A child aims this dummy camera by hand under the nose of a toy aircraft. It holds a clear lens and stays where it is put.

Datum: the tilt axis, on the centre plane.
- Cradles 3.2 mm wide lie 7.8 to 9.3 mm out on each side. They are open at the top, where keepers that end 1.6 mm above the axis hold the head down.
- A foam pad, 6 mm along the aircraft and 14 mm across it, has its free face 4.2 mm above the axis and should be squeezed by about 1 mm.
- The head looks forward through a slot 10.8 mm wide at its narrowest, which ends 5.1 to 5.8 mm behind the axis.
- The chin's edge is 7.3 mm ahead and 3.4 mm above.
- Tilt wanted: 20 to 80 degrees below level at least.
- Lens: 8.2 mm across, 1.2 mm thick at the edge and 1.9 mm in the middle; it should sit below the rim.
- The floor is 19 mm below.
- A finger may push 2 N sideways on the front end.

50,000 a year.

The head is a drum across the aircraft with a barrel out of its front, injection moulded in ABS. The drum is 10.8 mm across, so it squeezes the pad by 1.2 mm at any tilt, and that friction holds the aim.

The barrel is 10.4 mm across. That clears the slot, meets the chin at about 15 degrees below level and the slot's end at about 90, so no extra stops are needed. It reaches 11.6 mm from the axis and stays 7.4 mm off the floor when it points down.

Trunnions 3 mm across and 1.5 mm long run in the cradles. The 2 N push puts about 1.4 N on each, under 1 MPa at the root.

The mould opens along the trunnions and cores the drum from both ends, leaving a middle web and a cross of 1.2 mm ribs to carry them. A slide forms the barrel's bore, with a seat 2.2 mm deep that leaves the glued lens 0.3 mm below the rim.

The model, in CadQuery:

```python
"""Camera head. A drum about Y with the barrel along -X."""

import math
import cadquery as cq

WALL = 1.2
DRAFT = 1
INSIDE_R = 0.4
GLUE_GAP = 0.05
BARREL_D = 10.4
BARREL_L = 11.6
DRUM_D = 10.8
DRUM_HALF = 7.6
TRUNNION_D = 3
TRUNNION_L = 1.5
LENS_D, LENS_SEAT = 8.2, 2.2


def lens_bore():
    """The barrel's hollow, with the seat for the lens."""
    slope = math.tan(math.radians(DRAFT))
    seat_r = LENS_D / 2 + GLUE_GAP + 0.04
    bore_r = (LENS_D - 1.2) / 2
    end = BARREL_L - DRUM_D / 2 - 0.2
    return (
        cq.Workplane("XY", origin=(-BARREL_L, 0, 0))
        .polyline([
            (0, 0),
            (0, seat_r),
            (LENS_SEAT, seat_r - LENS_SEAT * slope),
            (LENS_SEAT, bore_r),
            (end, bore_r - (end - LENS_SEAT) * slope),
            (end, 0),
        ])
        .close()
        .revolve(360, (0, 0, 0), (1, 0, 0))
        .faces(">X").edges().fillet(INSIDE_R)
    )


drum = (
    cq.Workplane("XY")
    .polyline([
        (0, -DRUM_HALF),
        (DRUM_D / 2 - 0.15, -DRUM_HALF),
        (DRUM_D / 2, 0),
        (DRUM_D / 2 - 0.15, DRUM_HALF),
        (0, DRUM_HALF),
    ])
    .close()
    .revolve(360, (0, 0, 0), (0, 1, 0))
)
barrel = cq.Workplane("YZ").circle(BARREL_D / 2).extrude(-BARREL_L).faces("<X").edges().chamfer(0.3)

# coring from both ends, round the trunnions
coring = (
    cq.Workplane("XY")
    .polyline([
        (TRUNNION_D / 2 + 0.15, WALL / 2),
        (DRUM_D / 2 - WALL - 0.25, WALL / 2),
        (DRUM_D / 2 - WALL - 0.1, DRUM_HALF),
        (TRUNNION_D / 2, DRUM_HALF),
    ])
    .close()
    .revolve(360, (0, 0, 0), (0, 1, 0))
    .faces("<Y").edges().fillet(INSIDE_R)
)
head = drum.union(barrel).cut(coring).cut(coring.mirror("XZ"))

# a cross of ribs that carries the trunnions
for size in ((DRUM_D - WALL, WALL), (WALL, DRUM_D - WALL)):
    head = head.union(cq.Workplane("XZ").rect(*size).extrude(DRUM_HALF - 0.3, both=True, taper=0.5))

trunnion = cq.Workplane("XZ").workplane(offset=DRUM_HALF).circle(TRUNNION_D / 2).extrude(TRUNNION_L)
head = head.union(trunnion).union(trunnion.mirror("XZ"))

result = head.cut(lens_bore())
```
